- Supports the far end of a ball screw in a covered axis, and stops the saddle there.
- Datum: sole of the base (z = 0), middle (y = 0), the housing's inner face (x = 0, outward positive).
- Stands on a milled seat at z = 9, 82 wide. The base ends at x = 16, where a cover closes it.
- Bearing 26 x 8 on the screw, axis at z = 38, from x = 0 to 8; it must slide as the screw warms. Its circlip goes on from outside.
- Two bumpers strike at y = ±32, z = 29, together up to 6.7 kN.
- The saddle's wings pass on both sides, 84 apart.
- The lid's flat underside, 56 wide, lies at z = 65 and is fastened here.
- Four M5 screws on a 38 mm circle at 45 degrees, and a grease nipple at y = 19, z = 38, belong to the ball nut. Tools must reach them through the housing. When the bumpers touch, the nipple (8.1 mm over its corners) already stands 4.5 mm inside the inner face. The bumpers may give 5 mm more, which takes it 9.5 mm in and the 8.5 mm screw heads 4 mm; none of them may strike metal.
- 6,000 a year.

The bumpers decide how this block stands. They push 20 mm above the foot, 6,700 × 20 = 134 N m, and try to tip it over its outer heel. The two M5 screws therefore stand at x = 5, 11 mm from that heel, and take about 6.1 kN each.

It is milled from 6061-T6 and anodised black, with foot and bearing seat cut in one set-up, so the axis height comes from a single clamping. The 26 H7 bore runs right through: the bearing floats, and the circlip goes on from outside. One dowel fits a hole, the other a slot.

The lower part is 80 wide and fills the room between the wings. Above z = 46 it narrows to 54, to fit under the lid.

Five 9.5 mm holes let driver and grease gun through to the nut. They leave only about 1.2 mm of metal beside the bearing bore, a thin web that I accept for access.

CAD program (OpenSCAD, mm):

```openscad
// Tail housing.

$fn = 96;

M2_5 = 2.5;
M2_5_PITCH = 0.45;
M5_CLEARANCE = 5.5;
DRILL_POINT = 140;
EDGE = 0.5;  // lead-ins and broken edges
DOWEL_D = 4;
DOWEL_L = 12;
// each carrier takes one pin in an H7 hole and the other in an H7 slot
DOWEL_WAY = DOWEL_L / 2 + 1;
DOWEL_SLOT_L = 5;
MOUTH = 0.3;
TAIL_SEAT_D = 26;  // 6000: a push fit between shoulder and circlip, and floating in its seat
SEAT_Z = 9;
COVERED_AXIS_Z = 38;
LID_UNDER = 65;
LID_SCREW_X = 7;
LID_SCREW_Y = 20.5;
TAIL_T = 16;
HOUSING_W = 80;
HOUSING_SHOULDER = 46;
HOUSING_CROWN_W = 54;
TAIL_SCREW_Y = 34;
TAIL_DOWEL_Y = 22;
// the tail's screws stand far from its heel; flange screws and grease gun pass through it
TAIL_SCREW_X = 5;
DRIVER_WAY_D = 9.5;
COVER_SCREWS = [for (s = [1, -1]) [s * 25, 26]];
FLANGE_PCD = 38;
NUT_PORT_Y = FLANGE_PCD / 2;
EPS = 0.01;

// A whole section from its +y half; corners are (y, z), from the bottom up.
function mirrored(half) =
    concat(half, [for (i = [len(half) - 1 : -1 : 0]) [-half[i][0], half[i][1]]]);

// Four places on a pitch circle, at 45 degrees.
function square_on(pcd, z = 0) =
    [for (a = [1, -1], b = [1, -1]) [a * pcd / sqrt(8), z + b * pcd / sqrt(8)]];

HOUSING_SECTION = mirrored([
    [HOUSING_W / 2, SEAT_Z],
    [HOUSING_W / 2, HOUSING_SHOULDER],
    [HOUSING_CROWN_W / 2, HOUSING_SHOULDER],
    [HOUSING_CROWN_W / 2, LID_UNDER]
]);

FLANGE_SCREWS = square_on(FLANGE_PCD, COVERED_AXIS_Z);
NUT_PORT = [NUT_PORT_Y, COVERED_AXIS_Z];

// Holes go down from a face at z = 0.

module through_hole(d, depth, mouth = MOUTH) {
    translate([0, 0, -depth - EPS])
        cylinder(d = d, h = depth + 2 * EPS);
    if (mouth > 0)
        translate([0, 0, -mouth])
            cylinder(r1 = d / 2, r2 = d / 2 + mouth + EPS, h = mouth + EPS);
}

module blind_hole(d, depth, drill_d, drill_depth) {
    r = d / 2;
    core = drill_d / 2;
    rotate_extrude()
        polygon([
            [0, EPS],
            [r + MOUTH + EPS, EPS],
            [r, -MOUTH],
            [r, -depth],
            [core, -depth],
            [core, -drill_depth],
            [0, -drill_depth - core / tan(DRILL_POINT / 2)]
        ]);
}

module reamed_hole(d, depth)
    blind_hole(d, depth, d - 0.2, depth + 1);

module tapped_hole(d, pitch, depth)
    blind_hole(d, depth, d - pitch, depth + 3 * pitch);

// The slot for a second dowel: it points at the first, along y, so that the pins' distance needn't match.
module dowel_slot() {
    y = (DOWEL_SLOT_L - DOWEL_D) / 2;
    hull()
        for (s = [1, -1])
            translate([0, s * y, -DOWEL_WAY])
                cylinder(d = DOWEL_D, h = DOWEL_WAY + EPS);
    hull()
        for (s = [1, -1])
            translate([0, s * y, -MOUTH])
                cylinder(r1 = DOWEL_D / 2, r2 = DOWEL_D / 2 + MOUTH + EPS, h = MOUTH + EPS);
}

// The bearing's seat, along x.
module bore() {
    translate([0, 0, COVERED_AXIS_Z])
        rotate([0, 90, 0]) {
            translate([0, 0, -EPS])
                cylinder(d = TAIL_SEAT_D, h = TAIL_T + 2 * EPS);
            translate([0, 0, TAIL_T - EDGE])
                cylinder(r1 = TAIL_SEAT_D / 2, r2 = TAIL_SEAT_D / 2 + EDGE + EPS, h = EDGE + EPS);
        }
}

difference() {
    rotate([90, 0, 90])
        linear_extrude(TAIL_T)
            polygon(HOUSING_SECTION);

    bore();

    for (s = [1, -1]) {
        translate([TAIL_SCREW_X, s * TAIL_SCREW_Y, SEAT_Z])
            rotate([180, 0, 0])
                through_hole(M5_CLEARANCE, HOUSING_SHOULDER - SEAT_Z);
        translate([TAIL_T - LID_SCREW_X, s * LID_SCREW_Y, LID_UNDER])
            tapped_hole(M2_5, M2_5_PITCH, 8);
    }

    translate([TAIL_SCREW_X, TAIL_DOWEL_Y, SEAT_Z])
        rotate([180, 0, 0])
            reamed_hole(DOWEL_D, DOWEL_WAY);

    for (p = COVER_SCREWS)
        translate([TAIL_T, p[0], p[1]])
            rotate([0, 90, 0])
                tapped_hole(M2_5, M2_5_PITCH, 7);

    for (p = concat(FLANGE_SCREWS, [NUT_PORT]))
        translate([TAIL_T, p[0], p[1]])
            rotate([0, 90, 0])
                through_hole(DRIVER_WAY_D, TAIL_T, mouth = 0);

    translate([TAIL_SCREW_X, -TAIL_DOWEL_Y, SEAT_Z])
        rotate([180, 0, 0])
            dowel_slot();
}
```
